This part brings gas into the quartz plasma chamber of an ion source and spreads it over the floor. Heights are from its seat on a ceramic housing.
- Housing: M8 × 1 thread, 14.6 mm deep, with a 2 mm relief at its mouth. Gas comes up through this hole.
- Chamber: a neck with a 14 mm bore surrounds the part from 5.5 mm up; the chamber's inner floor is at 17.5 mm. Five evenly spaced guides stand 1 mm clear of the chamber's outer wall, so it can stand up to 1 / cos 36° = 1.24 mm off centre. It must not press on the part.
- The chamber is taken out for cleaning and lowered back by hand, neck first, over the part.
- 5 to 40 sccm of argon, oxygen or nitrogen, leaving sideways just above the floor. No straight view from the plasma down the gas line.
- Open area left round the part in the neck: at most 50 mm².
- The plasma touches it at 1,200 V; it must not conduct.
- 120 a year.

Plasma at 1,200 V and a threaded joint call for an insulator that can be cut, so the baffle is turned from machinable ceramic.

Its body is 11.6 mm across. That leaves 1.2 mm all round in the neck and an open ring of π/4 × (14² − 11.6²) = 48 mm². The chamber may wander 1.24 mm, so a 12 mm body, with a gap of 1 mm, would be 0.24 mm short and the neck could press on it. A thinner body alone won't do: a gap of 1.24 mm takes a body of 11.52 mm, and the ring is then 49.7 mm², which leaves next to nothing for tolerances. With the guides 1 mm from the chamber, the 11.6 mm body is still 0.04 mm short. The guides' designer is therefore asked to bring their inner edges in by 0.2 mm, to 0.8 mm from the chamber, which then wanders at most 0.8 / cos 36° = 0.99 mm and stays 0.21 mm clear of the baffle.

A 4 mm bore runs up from the M8 stud and stops at 23.5 mm, under 4.5 mm of solid tip, so the plasma can't look down it. Two 2 mm holes drilled right across at 21 mm make four jets, 3.5 mm above the floor. Together they open 4 × 3.14 = 12.6 mm², the same as the bore, so they don't throttle the gas.

The top 5 mm taper from 11.6 to 5.6 mm. A chamber lowered by hand can be (14 − 5.6) / 2 = 4.2 mm off centre and its neck still slides on. The stud is 10 mm long, which leaves the lower part of the housing's thread free.

CAD program (FreeCAD, mm):

```python
"""Gas baffle."""

import FreeCAD as App
import Part
from FreeCAD import Vector

BAFFLE_D = 11.6  # 1.2 clear all round in the chamber's neck
BAFFLE_L = 28
BAFFLE_THREAD = 8
BAFFLE_STUD = 10
BAFFLE_BORE, BAFFLE_DEPTH, JET_D, JET_Z = 4, 23.5, 2, 21


def turned(profile):
    points = [Vector(r, 0, z) for r, z in profile]
    face = Part.Face(Part.makePolygon(points + points[:1]))
    return face.revolve(Vector(0, 0, 0), Vector(0, 0, 1), 360)


BAFFLE_STEM = [(BAFFLE_THREAD / 2 - 0.8, -BAFFLE_STUD), (BAFFLE_THREAD / 2, 0.8 - BAFFLE_STUD), (BAFFLE_THREAD / 2, 0), (BAFFLE_D / 2, 0)]
BAFFLE_TIP = [(BAFFLE_D / 2 - 3, BAFFLE_L), (BAFFLE_D / 2, BAFFLE_L - 5)]

body = turned([(0, -BAFFLE_STUD), *BAFFLE_STEM, *BAFFLE_TIP[::-1], (0, BAFFLE_L)])
bore = Part.makeCylinder(BAFFLE_BORE / 2, 2 * BAFFLE_DEPTH, Vector(0, 0, -BAFFLE_DEPTH))
jets = [
    Part.makeCylinder(JET_D / 2, 2 * BAFFLE_D, Vector(0, 0, JET_Z) - d * BAFFLE_D, d)
    for d in (Vector(1, 0, 0), Vector(0, 1, 0))
]

result = body.cut(bore)
for jet in jets:
    result = result.cut(jet)
result = result.removeSplitter()
Part.show(result)
```
